- Housing and foot of a desktop robot arm; its top is also the bearing for the turning column. Indoors, 200 a year.
- Datum: turning axis at desk level, z up, mm.
- Column: journal ø30 on the axis. Sliding faces ø37 at z 40.1 (above) and ø40 at z 37.5 (below); 0.2 total play.
- Up to 62 g hangs 117 to 204 out, so weight in the base is welcome. Stay inside a 130 circle.
- Servo carrier: ø7 sockets, bottoms at z 13.8, at (0, -28) and (0, 24); 2.5 screws from below.
- Floor plate, top z 4.6: five 2.5 screws, radius 45.5, at 8, 64, 136, 224, 296°.
- Five stick-on feet ø8 x 2, radius 53, from 0° in 72° steps, standing 0.6 proud.
- Battery 15 x 53 x 29 high, two round cells one above the other, so top and bottom are half-round, R7.5; centre (24.5, 0, 17.1), held down from above.
- Two flat leads with 7.8 x 2.6 plugs pass the top near (27.5, 3.5).
- Switch and charging socket face out at 108°: from 13 clockwise to 9.5 anticlockwise of that ray, z 7 to 20.

The top has to be a flat, true sliding face, so I print the shell in PLA with the deck on the bed. The deck is 2.4 mm thick, which leaves the 0.2 mm of play between the two sliding faces. Its bore is 30.6 mm with a lead-in below.

Five feet suggest a pentagon. Its rounded corners reach 58.7 mm, just past the feet, and it blends up into a round deck of 98 mm. Walls of 3.6 mm are there for weight against the overhanging load.

Everything inside grows from the deck or the walls and needs no support: two 6.5 mm posts that enter the carrier's sockets, five screw bosses ending at the floor plate, and two saddles over the battery's top 4.6 mm. The lead slot is 13 by 7 mm with chamfered edges, so a plug passes and the wires don't chafe. A notch 28 mm wide and open at the bottom lets the switch and socket come in with the floor.

The part in CadQuery (millimetres):

```python
"""Base shell."""

import math
import cadquery as cq

WALL = 1.8  # three beads
RUN = 0.3  # a side, in journals
END_PLAY = 0.2
LEAD_IN = 0.4
RIB_ROOT, RIB_SLOPE = 0.5, 40
MEDIUM_PILOT = 2
SCREW_L = 8
HORN_TOP = 18.2
BASE_H, BASE_BAND, DECK_R, DECK_CHAMFER, DECK_T = 40, 4, 49, 2.2, 2.4
BASE_SIDES, BASE_APOTHEM, BASE_CORNER = 5, 49.6, 11
BASE_STEP = 360 / BASE_SIDES
CORNER_SPREAD = 10  # half the arc of the deck that each corner blends into
BASE_RIB_W, BASE_RIB_OUT, BASE_RIB_Z = 3.4, 1, (12, 33)
DECK_UNDER = BASE_H - DECK_T
WIRE_SLOT_AT, WIRE_SLOT, WIRE_SLOT_TURN = (27.5, 3.5), (13, 7), 45
BASE_WALL = 3.6
FLOOR_T = 4
RUBBER_D = 8
RUBBER_H = 2
RUBBER_R = 53
RUBBER_PAD_D = 10.8
SOLE = 0.6  # by which the feet stand proud
FLOOR_TOP = SOLE + FLOOR_T
FLOOR_SCREW_R, FLOOR_SCREW_ANGLES = 45.5, (8, 64, 136, 224, 296)  # beside the feet and clear of the circuit board that lies on the floor plate
BOSS_D = 6.5
JOURNAL_D = 30
SWIVEL_HORN_Z = 35.8
SWIVEL_EAR_Z = SWIVEL_HORN_Z - HORN_TOP
CRADLE_SPIGOT = 3.8
CRADLE_LUGS = [(-28, 0), (24, 0)]
SWITCH_H = 8
PACK_W = 29
PACK_T = 15
PACK_X, PACK_Z, PACK_RIBS, PACK_SADDLE = 24.5, 17.1, (-19, 19), 4.6  # in the base
HOLDER_TURN = 108
HOLDER_R = 35
HOLDER_SHIFT = -2
HOLDER_Z = 18
REAR_NOTCH, REAR_NOTCH_X = (28, 22), -1  # for the switch and the charging socket


def polar(r, angle):
    return r * math.cos(math.radians(angle)), r * math.sin(math.radians(angle))


def spot(place, x=0, y=0, z=0):
    return tuple(round(v, 3) for v in (place * cq.Location((x, y, z))).toTuple()[0])


SERVO_IN_BASE = cq.Location((0, 0, SWIVEL_EAR_Z), (0, 0, 90))
POWER_IN_BASE = cq.Plane(
    origin=(*polar(HOLDER_R, HOLDER_TURN), HOLDER_Z),
    xDir=(*polar(1, HOLDER_TURN + 90), 0),
    normal=(*polar(1, HOLDER_TURN), 0),
)
FLOOR_SCREWS = [polar(FLOOR_SCREW_R, angle) for angle in FLOOR_SCREW_ANGLES]
RUBBER_FEET = [polar(RUBBER_R, k * BASE_STEP) for k in range(BASE_SIDES)]
CRADLE_SCREWS = [spot(SERVO_IN_BASE, *lug)[:2] for lug in CRADLE_LUGS]


def pentagon(z, inset=0):
    """The base's foot: five sides with round corners."""
    radius = BASE_CORNER - inset
    middle = (BASE_APOTHEM - BASE_CORNER) / math.cos(math.radians(BASE_STEP / 2))

    def point(k, turn):
        (cx, cy), (dx, dy) = polar(middle, k * BASE_STEP), polar(radius, (k + turn) * BASE_STEP)
        return cx + dx, cy + dy

    outline = cq.Workplane("XY", origin=(0, 0, z)).moveTo(*point(0, -0.5))
    for k in range(BASE_SIDES):
        outline = outline.threePointArc(point(k, 0), point(k, 0.5)).lineTo(*point(k + 1, -0.5))
    return outline.close()


def deck_circle(z, inset=0):
    """The deck's rim, in arcs that answer the pentagon's corners and sides."""

    def point(angle):
        return polar(DECK_R - inset, angle)

    outline = cq.Workplane("XY", origin=(0, 0, z)).moveTo(*point(-CORNER_SPREAD))
    for k in range(BASE_SIDES):
        a = k * BASE_STEP
        outline = (
            outline.threePointArc(point(a), point(a + CORNER_SPREAD))
            .threePointArc(point(a + BASE_STEP / 2), point(a + BASE_STEP - CORNER_SPREAD))
        )
    return outline.close()


def raised_strip(plane, length, width, height):
    """A round-ended rib with sloping sides, rooted under the plane."""
    spread = 2 * RIB_ROOT * math.tan(math.radians(RIB_SLOPE))
    return (
        cq.Workplane(plane)
        .workplane(offset=-RIB_ROOT)
        .slot2D(length + spread, width + spread, 90)
        .extrude(RIB_ROOT + height, taper=RIB_SLOPE)
    )


def pins(points, z, diameter, height):
    """Upright cylinders that start at z."""
    return cq.Workplane("XY", origin=(0, 0, z)).pushPoints(points).circle(diameter / 2).extrude(height)


rim = BASE_H - DECK_CHAMFER
room = (
    pentagon(SOLE, BASE_WALL)
    .extrude(BASE_BAND - SOLE)
    .union(cq.Workplane(obj=cq.Solid.makeLoft(
        [pentagon(BASE_BAND, BASE_WALL).val(), deck_circle(DECK_UNDER, BASE_WALL + 0.2).val()], True)))
    .cut(pins(FLOOR_SCREWS, FLOOR_TOP, BOSS_D, BASE_H))
    .cut(pins(RUBBER_FEET, 0, RUBBER_PAD_D, BASE_H))
)

shell = (
    pentagon(SOLE)
    .extrude(BASE_BAND - SOLE)
    .faces("<Z").edges().chamfer(0.6)
    .union(cq.Workplane(obj=cq.Solid.makeLoft([pentagon(BASE_BAND).val(), deck_circle(rim).val()], True)))
    .union(cq.Workplane(obj=cq.Solid.makeCone(DECK_R, DECK_R - DECK_CHAMFER, DECK_CHAMFER, cq.Vector(0, 0, rim))))
)

# One upright rib on each face
lean = (BASE_APOTHEM - DECK_R) / (rim - BASE_BAND)
z = sum(BASE_RIB_Z) / 2
face = cq.Plane(origin=(-BASE_APOTHEM + lean * (z - BASE_BAND), 0, z), xDir=(0, -1, 0), normal=(-1, 0, lean))
rib = raised_strip(face, BASE_RIB_Z[1] - BASE_RIB_Z[0], BASE_RIB_W, BASE_RIB_OUT)
for k in range(BASE_SIDES):
    shell = shell.union(rib.rotate((0, 0, 0), (0, 0, 1), k * BASE_STEP))
shell = shell.cut(room)

# Posts for the servo cradle
post_z = SWIVEL_EAR_Z - CRADLE_SPIGOT
webs = (
    cq.Workplane("XY", origin=(0, 0, SWIVEL_EAR_Z + 1))
    .pushPoints(CRADLE_SCREWS)
    .rect(2 * BOSS_D, WALL)
    .extrude(DECK_UNDER - SWIVEL_EAR_Z - 1)
)
shell = (
    shell.union(pins(CRADLE_SCREWS, post_z, BOSS_D, DECK_UNDER - post_z))
    .union(webs)
    .cut(pins(CRADLE_SCREWS, post_z, MEDIUM_PILOT, SCREW_L))
)

# Two saddles that hold the battery down
saddle_h = DECK_UNDER - PACK_Z - PACK_W / 2 + PACK_SADDLE
pack = (
    cq.Workplane("XZ")
    .center(PACK_X, PACK_Z)
    .slot2D(PACK_W + 2 * END_PLAY, PACK_T + 2 * END_PLAY, 90)
    .extrude(WALL, both=True)
)
saddle = (
    cq.Workplane("XZ")
    .center(PACK_X, DECK_UNDER - saddle_h / 2)
    .rect(PACK_T + WALL, saddle_h)
    .extrude(WALL / 2, both=True)
    .cut(pack)
)
for y in PACK_RIBS:
    shell = shell.union(saddle.translate((0, y, 0)))

# Pilot holes for the floor's screws, and recesses for the feet
shell = (
    shell.cut(pins(FLOOR_SCREWS, FLOOR_TOP, MEDIUM_PILOT, SCREW_L))
    .cut(pins(RUBBER_FEET, 0, RUBBER_D + 2 * END_PLAY, RUBBER_H))
)

# Bore for the swivel's journal, with a lead-in
bore_r = JOURNAL_D / 2 + RUN
shell = (
    shell.cut(pins([(0, 0)], DECK_UNDER, 2 * bore_r, DECK_T))
    .cut(cq.Workplane(obj=cq.Solid.makeCone(bore_r + LEAD_IN, bore_r, LEAD_IN, cq.Vector(0, 0, DECK_UNDER))))
)

wire_slot = (
    cq.Workplane("XY", origin=(*WIRE_SLOT_AT, DECK_UNDER))
    .placeSketch(cq.Sketch().rect(*WIRE_SLOT, WIRE_SLOT_TURN).vertices().fillet(1.5))
    .extrude(DECK_T)
)
slot_x, slot_y = WIRE_SLOT_AT
around_slot = cq.selectors.BoxSelector(
    (slot_x - 8, slot_y - 8, DECK_UNDER - 0.1), (slot_x + 8, slot_y + 8, BASE_H + 0.1)
)
shell = shell.cut(wire_slot).edges(around_slot).edges("not |Z").chamfer(0.6)  # easy on the leads

# Notch in the rear wall, in which the switch's lever and the charging socket stand flush
notch = (
    cq.Workplane(POWER_IN_BASE)
    .workplane(offset=SWITCH_H)
    .center(HOLDER_SHIFT + REAR_NOTCH_X, -HOLDER_Z)
    .placeSketch(cq.Sketch().rect(REAR_NOTCH[0], 2 * REAR_NOTCH[1]).vertices().fillet(3))
    .extrude(10)
)
result = shell.cut(notch)
```
